A wave spring gives the wrist of a prosthetic hand its friction. This piece holds the spring on the hand's journal. We build 300 a year, and the wrist is assembled as a unit before the hand is screwed on.

Datum: the journal's end face, z = 0, positive toward the hand. The journal is 23.8 mm across. It has four M3 clearance holes at (±8.2, ±4.4) and two M2 threads at (0, ±9.4). A slip ring's flange, 13.9 mm across, stands 0.02 mm proud of it and must be nipped; its 10 mm plug passes rearward.

The spring, made for a 30 mm bore, works between z = 0 and a 32 mm washer at z = 2.8, with 330 N. It must not be squeezed by more than a further 0.25 mm, however hard the hand is pulled. Round it is a fixed 32.6 mm opening. Behind, a floor stands at z = −5.2, and the M3 heads are 3 mm high.

A flat plate would hold the spring but let a hard pull crush it. I make a cup: its rim surrounds the spring and lands on the washer first.

The rim is 32 mm outside, 30 mm inside, and rises to z = 2.6. That leaves 0.2 mm to the washer. At about 390 N the gap closes, and any further pull goes through the rim's 97 mm² instead of the spring. The rim's bore also centres the spring.

The floor is 1.5 mm thick. With the 3 mm screw heads that makes 4.5 mm, 0.7 mm short of the floor behind. An 11 mm hole clears the plug and still covers the slip ring's flange.

The two M2 holes let the wrist be drawn together alone, at 165 N a screw; the four M3 screws take over later. It is turned from 6061-T6 and drilled in a jig.

The model, in build123d:

```python
"""Clamp plate. A cup round the wave spring. A pull over 390 N sets its rim on the friction washer, and passes by the spring.
Drawn from its rear face, z toward the hand: the journal's end face lies at z = 1.5 here. JOURNAL_END and FRICTION_X are measured from the wrist's face, and only their difference counts."""

from typing import NamedTuple
from build123d import *

class Bore(NamedTuple):
    """A hole from its mouth. kind: drill, ream, tap, sink or seat (flat floor). core: how deep the drill before it goes. lead: if not the usual pitch."""
    at: tuple
    along: tuple
    d: float
    depth: float
    kind: str = "drill"
    core: float = 0
    sink: float = 0
    lead: float = 0


NZ = (0, 0, -1)
PITCH = {1.6: 0.35, 2: 0.4, 3: 0.5, 4: 0.7, 5.5: 0.5, 6: 0.5, 12: 0.75}
JOURNAL_END = -17.5
WRIST_FLANGE_D = 32
CLAMP_T = 1.5
FRICTION_X, FRICTION_T = -13.7, 1
WAVE_BORE = 30
WRIST_LIFT = 0.2  # between the clamp plate's rim and the friction washer
PLUG_D = 10
WRIST_SCREWS = [(y, z) for y in (8.2, -8.2) for z in (4.4, -4.4)]
CLAMP_SCREWS = [(0, 9.4), (0, -9.4)]


def facing(at, z, x=None):
    return Plane(origin=at, x_dir=x, z_dir=z).location


def half_section(points):
    """A turned piece's section (radius, z), to revolve about z."""
    return Face(Wire.make_polygon([(r, 0, z) for r, z in points]))


def lathed(points, *cuts):
    with BuildPart() as piece:
        revolve(half_section(points), Axis.Z)
        if cuts:
            add(list(cuts), mode=Mode.SUBTRACT)
    return piece.part


def bores(*holes):
    """What drills, reamers, taps and countersinks take out."""
    cuts = []
    for hole in holes:
        r, points = hole.d / 2, [(0, 0)]
        lead = round((hole.sink - hole.d) / 2, 3) if hole.sink else 0
        points += [(r + lead, 0), (r, lead)] if lead else [(r, 0)]
        points += [(r, hole.depth)]
        if hole.core:
            r -= PITCH[hole.d] / 2 if hole.kind == "tap" else 0.05 if hole.kind == "ream" else 0
            points += [(r, hole.depth), (r, hole.core), (0, hole.core + 0.6 * r)]
        else:
            points += [(0, hole.depth)]
        cuts.append(facing(hole.at, hole.along) * Solid.revolve(half_section(list(dict.fromkeys(points))), 360, Axis.Z))
    return cuts


CLAMP_HOLES = [Bore((x, y, CLAMP_T), NZ, d, CLAMP_T) for d, screws in ((3.4, WRIST_SCREWS), (2.4, CLAMP_SCREWS)) for x, y in screws]
CLAMP_BORE, CLAMP_RIM = PLUG_D + 1, CLAMP_T + FRICTION_X - FRICTION_T - WRIST_LIFT - JOURNAL_END
CLAMP_PLATE = [(CLAMP_BORE / 2, 0), (WRIST_FLANGE_D / 2, 0), (WRIST_FLANGE_D / 2, CLAMP_RIM), (WAVE_BORE / 2, CLAMP_RIM), (WAVE_BORE / 2, CLAMP_T), (CLAMP_BORE / 2, CLAMP_T)]

result = lathed(CLAMP_PLATE, *bores(*CLAMP_HOLES))
```
